This is the fixed hollow core of a fire monitor's pan swivel. Water runs up through it while the housing turns round it.

- Datum: the housing's lower mouth, up positive.
- Bearings 90 × 116 × 13 start at 4 and 64. The lower one takes 6.8 kN of water thrust, which lifts the housing.
- A stop ring (25 to 35) and a worm wheel (35 to 64) fit on a 90 diameter with an 8 × 7 key.
- A turning O-ring in the housing, at 88, seals on 85. The pipe above starts at 100.
- Below, a clamp collar has a 90 bore down to -43 and an 85.05 sealing bore from there to -53.
- Two 10 mm cross pins pass at 46 from the axis, height -12.
- The jet bends it with 620 N m. Flow is 60 L/s at 12 bar.
- 100 a year.

Water, a rubbing seal and 620 N m of bending all meet in one tube. It is turned from 6061-T6 and hard anodised, which gives the O-ring a hard face that water won't eat. The stretch from 3 to 78 must be masked first: the film adds 0.04, which would bring the bearing seats from 90.012 to 90.052, far too tight for the bearings.

The bore is 72, so 60 L/s flows at 15 m/s. On the 90 diameter that leaves 9 mm of wall, and the bending stress is 620 N m / 42,300 mm³ = 15 MPa, a little more at the pins' grooves.

A 97 mm collar from 17 to 25 takes the thrust from the lower bearing: 6.8 kN on 1,030 mm² is 7 MPa. The stop ring, wheel and upper bearing stack on its other side.

The lower end steps down to a nose of 84.7 with its own O-ring groove. The nose is loose in the sealing bore, so the clamped plug above carries the load and the seal is left alone. Grooves 4 deep in the plug's sides let the two pins pass, which stops it turning or lifting out.

The part in build123d (millimetres):

```python
"""Spindle."""

from build123d import *

CUT = Mode.SUBTRACT
SIDES = (1, -1)  # left, right
X = Vector(1, 0, 0)
Z = Vector(0, 0, 1)
LEAD_IN = 0.5
TIGHT = 0.012
SWIVEL_BEARING, SWIVEL_SEATS = (90, 116, 13), (4, 64)  # four-point contact
SEAL_LAND, SEAL_GROOVE = 85, (3.6, 2.5)  # the spindle's ends; width and depth for a cord of 3
STOP_Z = 30
STOP_T = 10
WHEEL_KEY = (90, 8, 7, 4, 36, 44)  # DIN 6885 key: shaft, width, height, depth in the shaft, length, middle
PAN_SOCKET = 52
SOCKET_END = 10
SPINDLE_END = 95
SPINDLE_BORE = 72
COLLAR_PIN, COLLAR_PIN_L, COLLAR_PIN_X, COLLAR_PIN_Z = 10, 80, 46, -12  # two pins pass through grooves in the spindle's sides; they clock it and keep it in


def profile(*points):
    """Half section of a round piece from (diameter, z) or (diameter, z, chamfer)."""
    corners, out = [Vector(p[0] / 2, 0, p[1]) for p in points], []
    for k, (p, c) in enumerate(zip(points, corners)):
        out += [c + (n - c).normalized() * p[2] for n in (corners[k - 1], corners[(k + 1) % len(corners)])] if len(p) > 2 else [c]
    return Face(Wire.make_polygon(out))


def bar(d, start, end, mode=Mode.ADD):
    start, end = Vector(start), Vector(end)
    add(Solid.make_cylinder(d / 2, (end - start).length, Plane(origin=start, z_dir=end - start)), mode=mode)


def keyway(key):
    d, _, _, depth, _, middle = key
    return Plane(origin=(d / 2 - depth, 0, middle), x_dir=Z, z_dir=X)


def cut_keyway(key):
    _, w, _, depth, length, _ = key
    with BuildSketch(keyway(key)) as slot:
        SlotOverall(length, w)
    extrude(slot.sketch, amount=depth + 1, mode=CUT)


SOCKET_D = SWIVEL_BEARING[0]


def socket_ring(deep):
    """Where the O-ring lies in a socket of that depth."""
    return SOCKET_END / 2 - 1 - deep


BEARING_TOP = SWIVEL_SEATS[1] + SWIVEL_BEARING[2]


def ring_groove(d, z, sign):
    """The corners of an O-ring's groove in a face of diameter d, from below; sign is 1 in a bore and -1 on a shaft."""
    w, floor = SEAL_GROOVE[0], SEAL_LAND + 2 * sign * SEAL_GROOVE[1]
    return [(d, z - w / 2), (floor, z - w / 2), (floor, z + w / 2), (d, z + w / 2)]


def spindle_blank(deep):
    d, b = SWIVEL_BEARING[0] + TIGHT, SWIVEL_BEARING[2]
    plug, land = SOCKET_D - 0.06, SEAL_LAND - 0.05  # anodising adds 0.04
    nose, step = SEAL_LAND - 0.3, SOCKET_END - deep  # the nose only carries its O-ring, and never bears on the sealing bore
    a, c = SWIVEL_SEATS[0] + b, STOP_Z - STOP_T / 2
    with BuildPart() as blank:
        revolve(profile((SPINDLE_BORE, -1 - deep, 1), (nose, -1 - deep, 1), *ring_groove(nose, socket_ring(deep), -1), (nose, step), (plug, step, LEAD_IN), (plug, 2), (d, 3), (d, a), (d + 7, a), (d + 7, c),
                        (d, c), (d, BEARING_TOP + 1, LEAD_IN), (land, BEARING_TOP + 1), (land, SPINDLE_END, 1.5), (SPINDLE_BORE, SPINDLE_END, 1)), Axis.Z)
    return blank.part


deep = PAN_SOCKET

with BuildPart() as spindle:
    add(spindle_blank(deep))
    cut_keyway(WHEEL_KEY)
    for s in SIDES:
        bar(COLLAR_PIN, (s * COLLAR_PIN_X, -COLLAR_PIN_L / 2, COLLAR_PIN_Z), (s * COLLAR_PIN_X, COLLAR_PIN_L / 2, COLLAR_PIN_Z), CUT)

result = spindle.part
```
